Design the outer skin for the pedestal of a laboratory robot cart. It carries no load, but is wiped with disinfectant and knocked by feet. Heights are from the top of the cart's base, where the skin stands. Inside it at the bottom is a plate 207 mm square and 12 mm thick, with 28 mm corners. From 272 mm upward it overlaps a plastic collar whose square outside measures 209.4 mm less a tenth of the height, with 27.7 mm corners. The collar has four bosses for 2.9 mm tapping screws at the back, 35 mm either side of the middle, at 297 and 372 mm. On its front an upright light begins at 306 mm, and at the back a push button's bezel begins at 393 mm; both stay free. The skin goes on from above, before the arm and before the button, whose bezel stands 2 mm out from the collar. Twenty are needed a year.

With no load to carry, a thin shell will do. I use 1.5 mm 5052 sheet, which bends without cracking and doesn't rust where the coating gets chipped. At 20 a year a laser-cut blank needs no tool.

The skin tapers with the collar, from 214 mm square at the base to 175 mm at its top edge, with 30 mm corners all the way. That leaves 0.8 mm round the collar and 1.4 mm at the tightest place round the bottom plate. The blank is rolled round four corners and closed by one weld at the back.

The top edge is cut in the flat. It is 290 mm high in front, 16 mm under the light, and sweeps up round the corners to 390 mm at the sides and back, where it covers all four bosses and stops 3 mm short of the button. Four 3.4 mm holes take the screws. Powder coating gives a surface that wipes clean.

The model, in CadQuery:

```python
"""Pedestal cover. Heights here are from the floor; the top of the cart's base, where the cover stands, is at 183."""

import math
import cadquery as cq

CLEAR = {2: 2.4, 2.5: 2.9, 3: 3.4, 4: 4.5, 5: 5.5, 6: 6.6, 8: 9, 10: 11}  # ISO 273, medium
BASE_TOP = 183
PEDESTAL, PEDESTAL_R, PEDESTAL_LEAN, SKIN = 214, 30, 0.05, 1.5  # width at the base; lean of each face
COVER_FRONT, COVER_SIDE, COVER_KNEE, COVER_RISE = 473, 573, -36, 26  # top edge: in front, behind, and the slope between
COVER_SCREWS = [(x, z) for x in (-35, 35) for z in (480, 555)]  # at the back


def pedestal_section(z, inset=0):
    width = PEDESTAL - 2 * (PEDESTAL_LEAN * (z - BASE_TOP) + inset)
    section = cq.Sketch().rect(width, width).vertices().fillet(PEDESTAL_R - inset)
    return section.moved(cq.Location(cq.Vector(0, 0, z)))


def swept_edge(body, width, depth, radius, front, side, knee, rise):
    """Cuts the top edge of a sheet skin: low in front, rising round the corners and up the sides to the knee. Sizes at the front edge's height."""
    x, y, over = width / 2 - radius, radius - depth / 2, side + 20
    body = body.cut(
        cq.Workplane("XY", origin=(0, y - 2 * radius, front))
        .box(2 * x, 2 * radius, over - front, centered=(True, False, False))
    )
    body = body.cut(
        cq.Workplane("YZ")
        .polyline([(y, front + rise), (knee, side), (depth, side), (depth, over), (y, over)])
        .close()
        .extrude(width, both=True)
        .edges(cq.selectors.NearestToPointSelector((0, knee, side)))
        .fillet(radius)
    )
    for hand in (-1, 1):
        ribs = []
        for angle in range(0, 91, 15):
            out = cq.Vector(hand * math.sin(math.radians(angle)), -math.cos(math.radians(angle)), 0)
            low, hub = front + rise * (angle / 90) ** 2.4, cq.Vector(hand * x, y, 0)
            corners = [(radius / 3, low), (1.4 * radius, low), (1.4 * radius, over), (radius / 3, over)]
            ribs.append(cq.Wire.makePolygon([hub + out * r + cq.Vector(0, 0, z) for r, z in corners], close=True))
        body = body.cut(cq.Workplane(obj=cq.Solid.makeLoft(ribs)))
    return body


def on_pedestal(x, z, side):
    """A place on the front (side -1) or back (1) face of the pedestal, looking out."""
    origin = (x, side * (PEDESTAL / 2 - PEDESTAL_LEAN * (z - BASE_TOP)), z)
    return cq.Plane(origin=origin, xDir=(-side, 0, 0), normal=(0, side, PEDESTAL_LEAN))


width = PEDESTAL - 2 * PEDESTAL_LEAN * (COVER_FRONT - BASE_TOP)
cover = cq.Workplane("XY").placeSketch(pedestal_section(BASE_TOP), pedestal_section(COVER_SIDE + 10)).loft()
cover = cover.cut(
    cq.Workplane("XY")
    .placeSketch(pedestal_section(BASE_TOP - 1, SKIN), pedestal_section(COVER_SIDE + 11, SKIN))
    .loft()
)
cover = swept_edge(cover, width, width, PEDESTAL_R, COVER_FRONT, COVER_SIDE, COVER_KNEE, COVER_RISE)
for x, z in COVER_SCREWS:
    cover = cover.cut(
        cq.Workplane(on_pedestal(x, z, 1))
        .workplane(offset=1)
        .circle(CLEAR[3] / 2)
        .extrude(-(SKIN + 2))
    )

result = cover
```
